A turning brush at a robot's front corner flicks dirt from walls into the robot's path. This part holds its bristles and snaps onto the drive. Heights are above the floor.

- Three flat bundles of nylon bristles must sweep a radius of about 77 mm and touch the floor. Their roots are 3 × 1 mm.
- A hard hub of ABS, a hexagon 9 mm across flats from 13.4 to 17.3 mm, passes on the torque and has to be held fast.
- Below the hub the drive shaft ends in a knob: a neck of 4 mm, then 4.9 mm at 12.3 mm, with its tip at 11.2 mm. The brush is held by this knob and pulled off by hand.
- The chassis has a cup of 28.6 mm diameter above it, with its ceiling at 19.3 mm.
- 170 rpm; 0.03 N·m, peaks of 0.1. It strikes chair legs all day.
- 100,000 a year, plus spares.

Striking furniture calls for arms that give, and the snap for a material that stretches over the knob. A hard TPE of 45 Shore D does both. It is injected round the hub and the bristles' roots, so nothing is glued. The hub's seat is smooth and opens upward, so it is the bond with the TPE that holds the hub when the brush is pulled off: the grade must be one that bonds to ABS.

The body is 27 mm across and fits into the cup. Its neck of 4.1 mm has to stretch over the 4.9 mm knob, 0.4 mm all round. A ring-shaped hollow from above keeps most walls near 2 mm; round the knob 4.2 mm remain, and this thickest place sets the cooling time.

Three arms reach 36 mm and droop by 12 degrees, so that the bristles meet the floor at a slope while the arms' tips stay about 5.6 mm above it. They taper from 6 to 4.8 mm in width and are 2.8 mm thick. A peak of 0.1 N·m on one tip is 2.8 N, or about 4 MPa at the body. A small tab between two arms gives fingers a hold. The mould parts on a cone that follows the droop.

CAD program (FreeCAD, mm):

```python
"""Side brush."""

import math
import FreeCAD as App
import Part
from FreeCAD import Vector

DRAFT = 0.6
BRUSH_ANGLES = (51, 171, 291)
HUB_R = 13.5
ARM_REACH = 36


def polar(radius, angle):
    return radius * math.cos(math.radians(angle)), radius * math.sin(math.radians(angle))


def outline(*corners):
    """A polygon; a third number rounds that corner."""
    points = [Vector(c[0], c[1], 0) for c in corners]
    bends = []
    for i, corner in enumerate(points):
        if len(corners[i]) < 3:
            bends.append([corner])
            continue
        radius = corners[i][2]
        back = (points[i - 1] - corner).normalize()
        ahead = (points[(i + 1) % len(points)] - corner).normalize()
        half = back.getAngle(ahead) / 2
        reach = radius / math.tan(half)
        middle = (back + ahead).normalize() * (radius / math.sin(half) - radius)
        bends.append([corner + back * reach, corner + middle, corner + ahead * reach])
    edges = []
    for i, bend in enumerate(bends):
        edges.append(Part.LineSegment(bends[i - 1][-1], bend[0]).toShape())
        if len(bend) == 3:
            edges.append(Part.Arc(*bend).toShape())
    return Part.Face(Part.Wire(edges))


def rect(x0, x1, y0, y1):
    return outline((x0, y0), (x1, y0), (x1, y1), (x0, y1))


def hexagon(flats, z):
    points = [Vector(*polar(flats / math.sqrt(3), 60 * k), z) for k in range(6)]
    return Part.makePolygon(points + points[:1])


def prism(face, z0, z1):
    """The face extruded from z0 to z1."""
    return face.translated(Vector(0, 0, z0)).extrude(Vector(0, 0, z1 - z0))


def lathe(*corners):
    """A solid of revolution about an upright axis, from its (radius, z) outline."""
    profile = outline(*corners).rotated(Vector(0, 0, 0), Vector(1, 0, 0), 90)
    return profile.revolve(Vector(0, 0, 0), Vector(0, 0, 1), 360)


NOSE_Z = 18.3
SIDE_HEX_END = 13.5
KNOB_Z = 12.3
KNOB_END = 11.2
ARM_DROOP, ARM_ROOT = 12, 14.6  # slope of the brush's arms, and the height at which they would meet the axis
DROOP = App.Placement(Vector(0, 0, ARM_ROOT), App.Rotation(Vector(0, 1, 0), ARM_DROOP))


def on_arm(shape, angle):
    """The shape on the sloping arm at this angle."""
    turn = App.Placement(Vector(0, 0, 0), App.Rotation(Vector(0, 0, 1), angle))
    return shape.transformed((turn * DROOP).toMatrix())


def tuft_root(end):
    return prism(rect(ARM_REACH - 10, end, -1.5, 1.5), -0.6, 0.4)


def tuft_roots(end=ARM_REACH + 0.5):
    return [on_arm(tuft_root(end), a) for a in BRUSH_ANGLES]


def hub_outside():
    """The hexagon of the hub, narrowing downwards by the draft."""
    z0, z1 = NOSE_Z - 1, SIDE_HEX_END - 0.1
    taper = (z0 - z1) * math.tan(math.radians(DRAFT))
    return Part.makeLoft([hexagon(9, z0), hexagon(9 - 2 * taper, z1)], True, True)


top = NOSE_Z - 1
brush = lathe((0, 8.2), (5, 8.2, 0.5), (5.2, 8.8), (HUB_R - 2.2, 9.8, 3), (HUB_R, 12), (HUB_R - 0.1, top), (0, top))
arm = prism(outline((9, -3), (ARM_REACH, -2.4, 0.6), (ARM_REACH, 2.4, 0.6), (9, 3)), -1.5, 1.3)
brush = brush.multiFuse([on_arm(arm, a) for a in BRUSH_ANGLES]).removeSplitter()
for root in tuft_roots():
    brush = brush.cut(root)
tab = prism(outline((9, -3.5), (17, -0.9), (22, -0.9), (22, 0.9), (17, 0.9), (9, 3.5)), -2.4, 0)
brush = brush.fuse(on_arm(tab, 115)).removeSplitter()  # tab to pull it off by
brush = brush.cut(lathe((6.6, top + 1), (6.7, 11.2), (HUB_R - 2.3, 12, 2), (HUB_R - 2.1, top + 1)))
brush = brush.cut(hub_outside())
brush = brush.cut(lathe((0, SIDE_HEX_END), (2.35, SIDE_HEX_END), (2.05, SIDE_HEX_END - 0.5), (2.05, KNOB_Z + 0.3), (2.5, KNOB_Z + 0.05), (2.5, KNOB_END - 0.3), (0, KNOB_END - 0.3)))

result = brush.removeSplitter()
Part.show(result)
```
